- Stiffens the upper edge of a drone's right rear rotor guard and carries its cord net.
- Datum: rotor axis. Angles run anticlockwise from the arm's outward direction, seen from above; heights from the screw row.
- Guard wall: inner radius 209.5 mm.
- Posts inside, M4 screws at 0, 52, -67, 90 and 180°.
- A link to the next guard at -135°, two M3 bolts 14 mm apart.
- Towards +135° the guard is cut straight, with its outer face 164.4 mm from the axis. A screen bolts on there with two M3, 47 mm from the perpendicular towards 180° and 88 mm towards 90°.
- Net: eight 1 mm cords, 40 and 120 mm either side of the axis, parallel and square to the straight side, at the upper edge.
- Blades pass beneath the straight side, 22 mm below the screw row.
- Load: a 30 N push anywhere must not reach a blade.
- Indoors; 20 a year.

The ring must be stiff both inward and downward yet stay shallow, because blades sweep under its straight side. I use an angle, 10 mm high, 6 mm wide and 0.8 mm thick, with its flange turned inward at the top. The band reaches 5 mm below the screw row, which leaves about 17 mm to the blades.

6063 angle in T4 is rolled to the large arc. Rolls can't make the 25 mm corners, where the flange's edge shortens by about a fifth, so these are bent by hand round a grooved block that keeps the flange from buckling. The ring is then aged to T6, drilled in a jig and anodised. Twenty a year don't pay for a press tool.

Corners of 25 mm radius leave 241 mm of true straight, enough for both screen bolts. The posts at 90 and 180° hold the ring just beyond its corners.

The ends meet at the link with a gap of about 1 mm, one bolt on each side, so the link splices them and no weld is needed. Sixteen 2 mm holes in the flange take the cords. Their centres lie 2.8 mm from its edge, which leaves 1.8 mm of metal to hitch round.

The model, in OpenSCAD:

```openscad
// Rear rim.

$fn = 96;

HALF_PITCH = 212;  // rotor axis from either centre line
M3_CLEAR = 3.4;
M4_CLEAR = 4.5;
DUCT_R = 210;
WALL_T = 0.5;
RIM_H = 10;
RIM_T = 0.8;
RIM_FLANGE = 6;  // turned inward: it stiffens the ring and takes the cords
WALL_IN = DUCT_R - WALL_T;
RIM_IN = WALL_IN - RIM_T;
FLANGE_Z = (RIM_H - RIM_T) / 2;  // flange and grille, from a screw row
RIM_GAP = 0.3;  // degrees between a ring's ends, which meet at a duct link and are both bolted to it
STAY_ANGLES = [-52, 67];
POST_ANGLES = concat([0], STAY_ANGLES);
REAR_STAY = -90;  // the posts at the two ends of a rear duct's straight side
ROOT = 180;
TANGENT = 135;  // where a duct meets its neighbours
CHORD_X = 48;  // straight inner side of the rear rims, and its corners
CHORD_R = 25;
CORD_HOLE = 2;
CORD_EDGE = 2.8;
CORD_LINES = [-120, -40, 40, 120];
LINK_BOLT = 7;
SCREEN_BOLTS = [165, 300];

REAR_ROW = concat(POST_ANGLES, [REAR_STAY]);
LINK_TURN = asin(LINK_BOLT / WALL_IN);
RIM_MID = WALL_IN - RIM_T / 2;
CHORD = HALF_PITCH - CHORD_X;
FLANGE_IN = RIM_FLANGE - RIM_T / 2;  // the flange's edge, inward from the band's middle line
eps = 0.1;

function polar(r, angle) = [r * cos(angle), r * sin(angle)];

// A sector of a ring.
module band(r0, r1, start, end) {
    polygon([polar(r0, start), polar(r1, start), polar(r1, end), polar(r0, end)]);
}

// A point of a rear ring's straight side.
module on_chord(offset, inset = 0) {
    rotate(-TANGENT) translate([CHORD - inset, offset, 0]) children();
}

// A hole through the band, along x.
module rim_hole(d) {
    rotate([0, 90, 0]) cylinder(d = d, h = 3 * RIM_T, center = true);
}

module rim_holes() {
    for (a = concat(REAR_ROW, [ROOT]))
        rotate(a) translate([RIM_MID, 0, 0]) rim_hole(M4_CLEAR);
    for (b = [-1, 1])
        rotate(TANGENT + b * LINK_TURN) translate([RIM_MID, 0, 0]) rim_hole(M3_CLEAR);
    for (y = SCREEN_BOLTS)
        on_chord(y - HALF_PITCH) rim_hole(M3_CLEAR);
}

// Both ends of each grille cord, just outside the flange's edge.
module cord_holes() {
    edge = RIM_MID - FLANGE_IN;
    for (offset = CORD_LINES) {
        aside = asin(offset / edge);
        for (a = [TANGENT + aside, TANGENT + 180 - aside, -TANGENT + 180 - aside])
            rotate(a) translate([edge + CORD_EDGE, 0, 0]) cylinder(d = CORD_HOLE, h = RIM_H);
        on_chord(offset, FLANGE_IN - CORD_EDGE) cylinder(d = CORD_HOLE, h = RIM_H);
    }
}

// The band's middle line, moved outward by grow.
module ring_outline(grow) {
    offset(r = CHORD_R + grow, $fn = 360)
        rotate(-TANGENT)
            difference() {
                circle(RIM_MID - CHORD_R, $fn = 360);
                translate([CHORD - CHORD_R, -DUCT_R]) square([DUCT_R, 2 * DUCT_R]);
            }
}

// A rim has its flange at the top.
module rim() {
    difference() {
        translate([0, 0, -RIM_H / 2])
            linear_extrude(RIM_H) ring_outline(RIM_T / 2);

        // inside of the band, up to the flange
        translate([0, 0, -RIM_H / 2 - eps])
            linear_extrude(RIM_H / 2 + eps + FLANGE_Z - RIM_T / 2) ring_outline(-RIM_T / 2);

        // opening in the flange
        translate([0, 0, -RIM_H / 2 - 2 * eps])
            linear_extrude(RIM_H + 4 * eps) ring_outline(-FLANGE_IN);

        // seam
        translate([0, 0, -RIM_H / 2 - 2 * eps])
            linear_extrude(RIM_H + 4 * eps)
                band(RIM_IN - RIM_FLANGE, DUCT_R, TANGENT - RIM_GAP / 2, TANGENT + RIM_GAP / 2);

        rim_holes();
        cord_holes();
    }
}

mirror([0, 1, 0]) rim();
```
